We need the insulating collar of a crimped wire ferrule, 20 million a year. It leads strands of 0.25 mm into a copper tube and covers at least 3 mm of the wire's insulation, which is 3.4 to 4.1 mm across. The standard sets the entry at 4.2 mm and the colour at blue.

Measure from the front face, where the tube comes out. The tube is 2.5 mm outside with a 0.15 mm wall. It is pushed in straight from the wire's side, then flared in place: from 1.6 mm behind the face it opens at 40° to the axis to a 3.1 mm rim, with a 0.5 mm outside bend radius. The tube must stay put under 15 N either way.

Room: 9 mm behind the face, and the next ferrule is 5.2 mm away, axis to axis. Conductors reach 70 °C in a dry cabinet.

PA6 withstands 70 °C and flows well into thin walls. At 20 million a year it is injection moulded, so no inside diameter shrinks toward the mouth and one core pin draws straight out.

The nose bore is 2.4 mm, gripping the tube by 0.1 mm on diameter. A 40° seat behind it takes the forward push. The seat's wall is 3.0 mm across, so the 3.1 mm rim bites in and resists a backward push. The seat is sunk by the tube's wall, which brings the funnel flush with the inside of the flare and leaves strands almost no ledge.

The pocket is 4 mm deep and tapers 1.5° a side from 4.2 to 3.99 mm. A 4.1 mm wire must squeeze slightly to go home.

Outside, the collar is 5.0 mm at the mouth and 4.9 mm at the shoulder, for draft. That leaves a 0.40 mm wall at the rim and 0.2 mm to the next collar, less any gate mark. A 33° cone runs down to a 0.15 mm land at the nose. Overall length is 7.3 mm.

The model, in CadQuery:

```python
"""Collar. Insulating sleeve that leads the strands into the tube and covers the end of the insulation."""

from math import radians, sin, tan
import cadquery as cq

BORE_D = 2.2  # DIN 46228-4, for a 2.5 mm2 flexible conductor to IEC 60228
TUBE_WALL = 0.15
NECK_L = 1.6  # straight length in the collar's nose
FLARE_D = 3.1  # rim of the flare
FLARE_ANGLE = 40  # of the flare and its seat, to the axis
FLARE_R = 0.5  # bend at the flare's root
COLLAR_D = 5
COLLAR_L = 7.3
SHOULDER_D = 4.9  # half a degree of draft from the mouth
NOSE_D = 2.7  # a land in place of a feather edge
CONE_ANGLE = 33
SHOULDER_R = 1
MOUTH_D = 4.2  # DIN 46228-4, for H07V-K 2.5 mm2 wire, 3.4 to 4.1 across
POCKET_L = 4  # overlap on the insulation
POCKET_TAPER = 1.5  # it frees the core pin and centres the insulation
POCKET_R = 0.3  # blend from pocket to funnel
GRIP = 0.1  # on diameter: the nose grips the tube, and the flare's rim bites into the wall of its seat
TUBE_D = BORE_D + 2 * TUBE_WALL
RIM_Z = NECK_L + (FLARE_D - TUBE_D) / 2 / tan(radians(FLARE_ANGLE))
SHOULDER_Z = (SHOULDER_D - NOSE_D) / 2 / tan(radians(CONE_ANGLE))


def corner(point):
    """Selector for the vertex of a sketch at a point."""
    return cq.selectors.NearestToPointSelector((point[0], point[1], 0))


def collar_outside():
    """Half section of the collar's outside: nose, cone, rounded shoulder and sleeve."""
    shoulder = (SHOULDER_D / 2, SHOULDER_Z)
    mouth = (COLLAR_D / 2, COLLAR_L)
    return (
        cq.Sketch()
        .polygon([(0, 0), (NOSE_D / 2, 0), shoulder, mouth, (0, COLLAR_L), (0, 0)])
        .vertices(corner(shoulder))
        .fillet(SHOULDER_R)
        .reset()
    )


def collar_inside():
    """Half section of the passage: nose bore, seat of the flare, funnel and pocket."""
    slope = tan(radians(FLARE_ANGLE))
    nose_r, seat_r = (TUBE_D - GRIP) / 2, (FLARE_D - GRIP) / 2
    floor_r, floor_z = MOUTH_D / 2 - POCKET_L * tan(radians(POCKET_TAPER)), COLLAR_L - POCKET_L
    seat_root = (nose_r, NECK_L - GRIP / 2 / slope)
    seat_rim = (seat_r, RIM_Z - GRIP / 2 / slope)
    # The seat is sunk by the tube's wall, so that the strands run from the funnel flush onto the flare
    funnel_end = (seat_r, seat_rim[1] + TUBE_WALL / sin(radians(FLARE_ANGLE)))
    return (
        cq.Sketch()
        .polygon([(0, 0), (nose_r, 0), seat_root, seat_rim, funnel_end,
                  (floor_r, floor_z), (MOUTH_D / 2, COLLAR_L), (0, COLLAR_L), (0, 0)])
        .vertices(corner(seat_root))
        .fillet(FLARE_R)
        .reset()
        .vertices(corner((floor_r, floor_z)))
        .fillet(POCKET_R)
        .reset()
    )


passage = cq.Workplane("XZ").placeSketch(collar_inside()).revolve(360, (0, 0, 0), (0, 1, 0))
collar = (
    cq.Workplane("XZ")
    .placeSketch(collar_outside())
    .revolve(360, (0, 0, 0), (0, 1, 0))
    .cut(passage)
)

result = collar
```
